This part carries one loose drawer in a freezer rack and guides it in and out, at -80 °C and in an autoclave. Taking the rack's front edge and the part's underside as zero, the rear panel's front face is at 551.2 mm; it is 0.8 mm thick with an inside bend radius of 0.8 mm, its side flanges are 136.6 mm apart inside, and it has two slots, 12.4 x 0.8 mm, centred 45 mm either side of the middle and 0.3 mm up. At the lowest level and the sixth, its corners have notches that begin 16 mm up and reach 6 mm forward of its front face; they stay open. Two flat posts, 25 mm wide, stand at the front, also 136.6 mm apart. The drawer runs on two beads 96 mm apart, and its side edges are 133.8 mm apart, 12.3 mm above the running surface; its open side windows reach from there up to 34 mm. It can lift 2.4 mm before it meets the sheet above, 2.8 mm at the top level. A full drawer weighs 26 N, and left hanging 500 mm out it puts about 155 N on the front edge. We need 7,000 a year.

The part has to be a flat track, a side guide and a tie between posts and rear panel, so I fold one channel from 0.6 mm 304 stainless, laser-cut, with its flanges up. It is 136.6 mm wide outside, to lie against posts and panel for spot welding. Inside, 135.4 mm leaves the drawer 0.8 mm a side.

The flanges are 17 mm high. They stand 4 mm above the drawer's side edges and cover only the lowest 4 mm of the windows. A drawer lifted against the sheet above rises 2.4 mm, at the top level 2.8 mm; its edges would clear flanges of 15 mm by up to 0.7 mm and could land on them. At 17 mm the flanges still overlap a lifted drawer's edges by 1.3 mm. Only their last 6 mm at the rear are 15 mm high, to keep out of the panel's notches; the drawer's edges are straight, so the higher flanges in front of that step hold them there too.

The sheet is 550.4 mm long and stops 0.8 mm before the rear panel, clear of its bend radius. Two tabs, 12 mm wide and 1.6 mm long, cross that gap and end flush with the panel's rear face, which sets the height at the rear without a gauge. Under a hanging drawer I expect the front corners to yield locally and bed in; that is to be tested.

The part in OpenSCAD (millimetres):

```openscad
// Shelf. The origin is at the middle of the sheet's length: the rack's front edge is y = -275.2, the underside z = 0.

$fn = 96;

THIN = 0.6;  // gauges
THICK = 0.8;
LENGTH = 552;
WIDTH = 138.2;
SHELF_W = WIDTH - 2 * THICK;  // a full sheet under each drawer
SHELF_L = LENGTH - 2 * THICK;
SHELF_FLANGE = 17;  // overlaps the side edges of a lifted drawer
REAR_FLANGE = 15;  // below the notches of the rear panel
REAR_L = 6;
TAB_W = 12;
TAB_PITCH = 90;
eps = 0.01;

// Upright rectangle on y = 0 with its two lower corners rounded.
module trough(width, height, r) {
    hull() {
        for (side = [-1, 1])
            translate([side * (width / 2 - r), r])
                circle(r);
        translate([-width / 2, 2 * r])
            square([width, height - 2 * r]);
    }
}

// Section of a folded channel; the sheet's outer face is y = 0.
module channel(width, height, t) {
    difference() {
        trough(width, height, 2 * t);
        translate([0, t])
            trough(width - 2 * t, height, t);
    }
}

module shelf() {
    difference() {
        rotate([90, 0, 0])
            linear_extrude(SHELF_L, center = true)
                channel(SHELF_W, SHELF_FLANGE, THIN);
        // Step down at the rear
        translate([-SHELF_W / 2 - eps, SHELF_L / 2 - REAR_L, REAR_FLANGE])
            cube([SHELF_W + 2 * eps, REAR_L + eps, SHELF_FLANGE - REAR_FLANGE + eps]);
    }
    for (x = [-TAB_PITCH / 2, TAB_PITCH / 2])
        translate([x - TAB_W / 2, SHELF_L / 2 - eps, 0])
            cube([TAB_W, LENGTH - SHELF_L + eps, THIN]);
}

shelf();
```
